A phone stand has a plastic foot that unscrews, so that the stand can go on a camera tripod. This part is the male thread in the middle of the foot. Take the foot's top face as datum. Below it the plastic is 5 mm thick, in a boss 12 mm across, which has to hold the part. Above it a brass nut with a 1/4-20 UNC thread begins at 0.5 mm and ends at 7 mm. A plastic hub starts 9.2 mm up and must not be touched. Users tighten the joint with their fingertips, up to 0.5 N m, which pulls on the part with about 400 N. It must neither turn nor pull out of the plastic, over years of screwing on and off indoors. We need 200,000 a year.

The plastic is the weak side here, so the head decides the design. The foot is moulded round it, so a hexagon 8 mm across flats keeps the stud from turning. The head is 2.4 mm high and leaves 1.3 mm of plastic above and below. Under 400 N it bears on about 32 mm² of plastic, or 13 MPa, which ABS carries.

I head it from C10C wire, because turning it from 8 mm hexagon bar would cut over a third of the bar away. The neck stays at 5.5 mm, the blank size from which a 1/4-20 thread is rolled. The thread starts level with the foot's top and runs 6.9 mm up, so it fills the nut to within 0.1 mm of its end and stays well short of the hub. A 0.6 mm chamfer helps it to start. Nickel plating keeps it from rusting in the hand.

The model, in OpenSCAD:

```openscad
// Foot stud. The underside of its head is z = 0, and the foot's top face is z = 3.7.
//
// BRIDGE_Z and STUD_Z are the heights of that top face and of the head's underside above the table.

$fn = 96;

BRIDGE_Z = 8.5;
TRIPOD_D = 6.35;  // 1/4-20 UNC
STUD_Z = 4.8;
STUD_AF = 8;
STUD_HEAD_H = 2.4;
STUD_NECK_D = 5.5;
STUD_L = 10.6;
CHAMFER = 0.6;

module head() {
    cylinder(r = STUD_AF / 2 / cos(30), h = STUD_HEAD_H, $fn = 6);
}

module shank() {
    rotate_extrude()
        polygon([
            [0, 0],
            [STUD_NECK_D / 2, 0],
            [STUD_NECK_D / 2, BRIDGE_Z - STUD_Z],
            [TRIPOD_D / 2, BRIDGE_Z - STUD_Z],
            [TRIPOD_D / 2, STUD_L - CHAMFER],
            [TRIPOD_D / 2 - CHAMFER, STUD_L],
            [0, STUD_L]
        ]);
}

module stud() {
    union() {
        head();
        shank();
    }
}

stud();
```
